A laser scanner nods through 90° on top of a robot's mast, from upright to lying on its side with its top towards -x, and I need the part that holds it. Origin on the tilt axis, which is y; z is up with the scanner upright.

- Scanner: 60 square, 87 high, 0.3 kg, four M3 threads underneath on a 40 mm square. One more M3 is in its -y side, 16 above the bottom and 9 off its centre towards +x.
- The servo's horn has its face at y = 35, with four M2 threads on a 12 mm circle. They can be reached only from inside.
- On the other side a 4 mm pin is pressed in, on the axis.
- Side cheeks have inner faces at y = ±36. They are 44 wide, and their tops are rounded to a 22 mm radius about the axis. The mount's top is 21 below the axis, and 44 wide.
- Two 3 mm stop pins stand in from the -y cheek at x = 12, z = -7.5 and x = -7.5, z = 12.

Ten a year.

The scanner must roll onto its side without striking the mount. I set it 21 mm to +x and its underside 16 mm below the axis. Its near lower edge then turns on a radius of 18.4 mm, 2.6 mm inside the mount's 21, and the screw heads underneath still clear by about 1.3 mm.

A U of 2 mm 5052 sheet does this: laser-cut, bent, with the pin's hole reamed after bending so that it lines up with the horn. The ears are 70 mm apart outside, 1 mm from each cheek, with 3 mm between them and the scanner.

Each ear is a 10 mm radius hub on the axis, a 12 mm arm and a leg 20 mm wide down to the floor. The arm's edges lie 6 mm below and above the axis: the lower one meets a stop pin with the scanner upright, the upper one meets the other pin with it on its side. Four holes in the pin's ear let a driver through to the horn's screws. Another takes the scanner's side screw, which needs a 3 mm spacer between ear and scanner: without it, the screw would pull the ear in and tilt the pin.

The model, in build123d:

```python
"""Cradle. The tilt axis is y; the scanner stands on the floor, to the +x side."""

import math
from build123d import *

SHEET = 2
SCANNER_W = 60
SCANNER_HOLES = 40
SCANNER_OFFSET, CRADLE_DROP = 21, 16
CRADLE_W, CRADLE_HUB_R, CRADLE_ARM, CRADLE_LEG = 70, 10, 6, (20, 40)
EAR_SCREW_X = 30
TILT_BEARING = (4, 9, 4)
HORN_PCD = 12
CLEAR = {2: 2.4, 3: 3.4, 4: 4.5, 5: 5.5, 6: 6.6, 8: 9}


def sin(angle):
    return math.sin(math.radians(angle))


def cos(angle):
    return math.cos(math.radians(angle))


DOWN = (Align.CENTER, Align.CENTER, Align.MAX)
SIDES = (-1, 1)


def four(x, y, centre=(0, 0)):
    return [(centre[0] + i * x, centre[1] + j * y) for i in SIDES for j in SIDES]


def ring(diameter, count, start=0):
    return [(diameter / 2 * cos(start + 360 * k / count), diameter / 2 * sin(start + 360 * k / count)) for k in range(count)]


def facing(point, way):
    """A place at point whose z axis runs along way."""
    return Plane(point, z_dir=way).location


def holes(places, d, depth=None):
    """Holes along each place's z axis: right through, or flat-bottomed to a depth."""
    with Locations(*places):
        if depth:
            Cylinder(d / 2, depth, align=DOWN, mode=Mode.SUBTRACT)
        else:
            Hole(d / 2)


def box_between(xs, ys, zs, mode=Mode.ADD):
    with Locations((min(xs), min(ys), min(zs))):
        Box(abs(xs[1] - xs[0]), abs(ys[1] - ys[0]), abs(zs[1] - zs[0]), align=Align.MIN, mode=mode)


def rounded(points, radius):
    """A polygon with round corners: one radius, or one for each corner."""
    radii = radius if isinstance(radius, list) else [radius] * len(points)
    with BuildSketch() as outline:
        Polygon(*points, align=None)
        for point, r in zip(points, radii):
            if r:
                fillet(outline.vertices().sort_by_distance((*point, 0))[0], r)
    return outline.sketch


def bent(points, thickness, radius):
    """The section of sheet that is bent along points; they give its right-hand face."""
    corners = [Vector(p) for p in points]
    turns = [(b - a).cross(c - b).Z for a, b, c in zip(corners, corners[1:], corners[2:])]
    with BuildSketch() as section:
        with BuildLine():
            FilletPolyline(*points, radius=[radius + thickness * (turn > 0) for turn in turns])
            offset(amount=thickness, side=Side.LEFT)
        make_face()
    return section.sketch


def across(sketch, half, plane=Plane.YZ, mode=Mode.ADD):
    """Extrudes a sketch to both sides of an upright plane."""
    extrude(plane * sketch, amount=half, both=True, mode=mode)


half, low, (near, far) = CRADLE_W / 2, -CRADLE_DROP - SHEET, CRADLE_LEG
floor_x = (SCANNER_OFFSET - SCANNER_HOLES / 2 - 5, SCANNER_OFFSET + SCANNER_HOLES / 2 + 5)
with BuildSketch() as ear:
    add(rounded([(0, -CRADLE_ARM), (near, -CRADLE_ARM), (near, low), (far, low), (far, CRADLE_ARM), (0, CRADLE_ARM)], [0, 2, 0, 0, 8, 0]))
    Circle(CRADLE_HUB_R)
with BuildPart() as cradle:
    across(bent([(-half, 20), (-half, low), (half, low), (half, 20)], SHEET, SHEET), SCANNER_W)
    across(ear.sketch, CRADLE_W, Plane.XZ, Mode.INTERSECT)
    box_between(floor_x, (2 * SHEET + 2 - half, half - 2 * SHEET - 2), (low, -CRADLE_DROP))
    holes(four(SCANNER_HOLES / 2, SCANNER_HOLES / 2, (SCANNER_OFFSET, 0)), CLEAR[3])
    holes([facing((0, -half, 0), (0, -1, 0))], TILT_BEARING[0], SHEET)
    holes([facing((EAR_SCREW_X, -half, 0), (0, -1, 0))], CLEAR[3], SHEET)
    holes([facing((x, half, z), (0, 1, 0)) for x, z in ring(HORN_PCD, 4, 45)], CLEAR[2], SHEET)
    holes([facing((x, -half, z), (0, -1, 0)) for x, z in ring(HORN_PCD, 4, 45)], CLEAR[3], SHEET)  # the driver's way to the horn screws

result = cradle.part
```
